The rear cover of a robot's camera pod also carries three push buttons. Zero is the camera's axis at the seam with the front shell; x points away from the tool, depth goes rearward.

- Shell: 56 x 80 mm outline (x by y), corners 20. Its inside is stepped 1.45 in from the outline, as far as 2.7 forward of zero. Foam of 0.65 lies in the seam, between zero and the shell's edge.
- Metal deck inside: 49.8 x 73.4, corners 17, from depth 0 to 4, but cut off at x = -19.5 on both sides of the neck. Screws come through it at x = 12.5, y = ±16.3.
- The deck's neck, 30 wide and 22 deep, enters from the tool's side and needs 1.6 of foam round it.
- Buttons: M10, bezel 13.5, body 10 long, pressed from the side and the rear.
- Splashes, knocks, hands.
- 1,000 a year.

I mould the hood in PC-ABS so that everything but the buttons' holes draws toward the seam. It narrows from 56 x 80 to 20 x 42 mm over a depth of 41. The notch for the neck opens from 33.2 to 35.2 mm at the seam.

A tongue 2.4 mm high enters the shell's step with 0.15 play and lines up the two halves. It stops short of the neck.

The wall is 2.7 mm. A strip 20 mm wide, sunk by 0.5, runs over side and crown and gives the three bezels a common panel. Their 10.2 mm holes are drilled in a jig, since those in the side lie across the draw. The panel curves under the side button nearer the crown: put in dry, that flat bezel would stand up to 0.9 mm clear at its edge and let splashes in. So I bed it all round in neutral alkoxy silicone, which doesn't attack PC-ABS, enough to fill the 0.9 mm, before its nut is tightened. The bed is 1.65 mm wide, from the hole to the bezel's edge, and gets a day to cure.

Two bosses reach up to the deck and take 2.9 mm tapping screws, so no screw shows outside.

The model, in build123d:

```python
"""Pod hood. The origin is the centre of the tool's face: the brief's zero lies at x = 75, z = -24.5, and the hood rises from the seam toward -z."""

from functools import cache
from math import sqrt
from types import SimpleNamespace as Sizes
from build123d import *

BUTTON_D = 10
POD_X = 75  # the camera's axis
POD_SEAM = -24.5
POD_WALL = 2.2
POD_HOOD = ((0, 56, 80, 20), (12, 55, 78.5, 20), (24, 52, 75.5, 19.5), (33, 45.5, 69.5, 18), (38.5, 35, 59, 14.5), (41, 20, 42, 9))  # rise, depth, width, corner
STRAP_W, STRAP_DEPTH = 20, 0.5  # the sunk panel that carries the buttons
POD_BUTTONS = (11.5, 27)  # above the seam; the panel curves under the second, whose bezel is bedded in silicone
NECK_W = 30
NECK_H = 22
NECK_FLAT = 41
NECK_END = 54
DECK_T = 4
TONGUE_H, TONGUE_IN = 2.4, 1.6  # the hood's tongue in the shell
HOOD_SCREWS = ((POD_X + 12.5, -16.3), (POD_X + 12.5, 16.3))
NECK_SEAL = Sizes(x=46, t=5, gap=1.6, taper=1, squeeze=0.9)  # foam between the neck and the hood's notch
UP = (Align.CENTER, Align.CENTER, Align.MIN)
DOWN = (Align.CENTER, Align.CENTER, Align.MAX)


def bores(places, d, depth):
    with Locations(*places):
        Cylinder(d / 2, depth, align=DOWN, mode=Mode.SUBTRACT)


def pod_body(rows, way, inset=0.0):
    """The hood (way -1) or the shell (way 1) as a solid, or with an inset the room inside it."""
    with BuildPart() as body:
        for rise, depth, width, corner in rows:
            sink = inset * (rise / rows[-1][0]) ** 3
            side = sqrt(inset ** 2 - (0.9 * sink) ** 2) if way < 0 else inset
            with BuildSketch(Plane((POD_X, 0, POD_SEAM + way * (rise - sink)))):
                RectangleRounded(depth - 2 * side, width - 2 * side, corner - side)
        loft()
    return body.part


@cache
def pod_buttons():
    """Two buttons on the hood's side and one on its crown, each square to the sunk panel."""
    panel, places = pod_body(POD_HOOD, -1, STRAP_DEPTH), []
    for start, way in [((POD_X, 0, POD_SEAM - rise), Vector(0, 1, 0)) for rise in POD_BUTTONS] + [((POD_X, 0, POD_SEAM), Vector(0, 0, -1))]:
        point, normal = max(panel.find_intersection_points(Axis(start, way)), key=lambda hit: hit[0].dot(way))
        places.append(Plane(point, x_dir=(1, 0, 0), z_dir=normal).location)
    return places


DECK_Z = POD_SEAM - DECK_T


def notch_plan(more=0.0):
    """The hood's drafted notch round the neck, seen along it."""
    half, low = NECK_W / 2 + NECK_SEAL.gap + more, -NECK_H - NECK_SEAL.gap - more
    with BuildSketch() as plan:
        Polygon((half + NECK_SEAL.taper, 0), (-half - NECK_SEAL.taper, 0), (-half, low), (half, low), align=None)
    return plan.sketch


def across_neck(x):
    return Plane((x, 0, POD_SEAM), x_dir=(0, 1, 0), z_dir=(1, 0, 0))


def neck_notch():
    with BuildPart() as notch:
        extrude(across_neck(NECK_FLAT) * notch_plan(), NECK_END + 4 - NECK_FLAT)
    return notch.part


def seam_plan(inset):
    _, depth, width, corner = POD_HOOD[0]
    with BuildSketch(Plane((POD_X, 0, POD_SEAM))) as plan:
        RectangleRounded(depth - 2 * inset, width - 2 * inset, corner - inset)
    return plan.sketch


drilled = True

with BuildPart() as strap:
    with BuildSketch(Plane.XZ):
        with Locations((POD_X, POD_SEAM - 2 - 30)):
            SlotOverall(60, STRAP_W, rotation=90)
    extrude(amount=50, both=True)
    add(pod_body(POD_HOOD, -1, STRAP_DEPTH), mode=Mode.SUBTRACT)
with BuildPart() as room:
    add(pod_body(POD_HOOD, -1, POD_WALL + STRAP_DEPTH))
    for x, y in HOOD_SCREWS:  # bosses
        with BuildSketch(Plane.XY.offset(DECK_Z)):
            with Locations((x, y)):
                Circle(2.9)
        extrude(amount=-40, taper=-0.55, mode=Mode.SUBTRACT)
with BuildPart() as hood:
    add(pod_body(POD_HOOD, -1))
    add(strap.part, mode=Mode.SUBTRACT)
    add(room.part, mode=Mode.SUBTRACT)
    extrude(seam_plan(TONGUE_IN), TONGUE_H, taper=1)
    extrude(seam_plan(POD_WALL + STRAP_DEPTH), TONGUE_H, taper=-1, mode=Mode.SUBTRACT)
    with Locations((NECK_END, 0, POD_SEAM)):
        Box(NECK_END - NECK_FLAT + 4, NECK_W + 8, TONGUE_H, align=UP, mode=Mode.SUBTRACT)
    add(neck_notch(), mode=Mode.SUBTRACT)
    with Locations(*[(x, y, DECK_Z) for x, y in HOOD_SCREWS]):
        Cone(1, 1.25, 26, align=DOWN, mode=Mode.SUBTRACT)
    if drilled:
        bores([p * Pos(0, 0, 1) for p in pod_buttons()], BUTTON_D + 0.2, 6)

result = hood.part
```
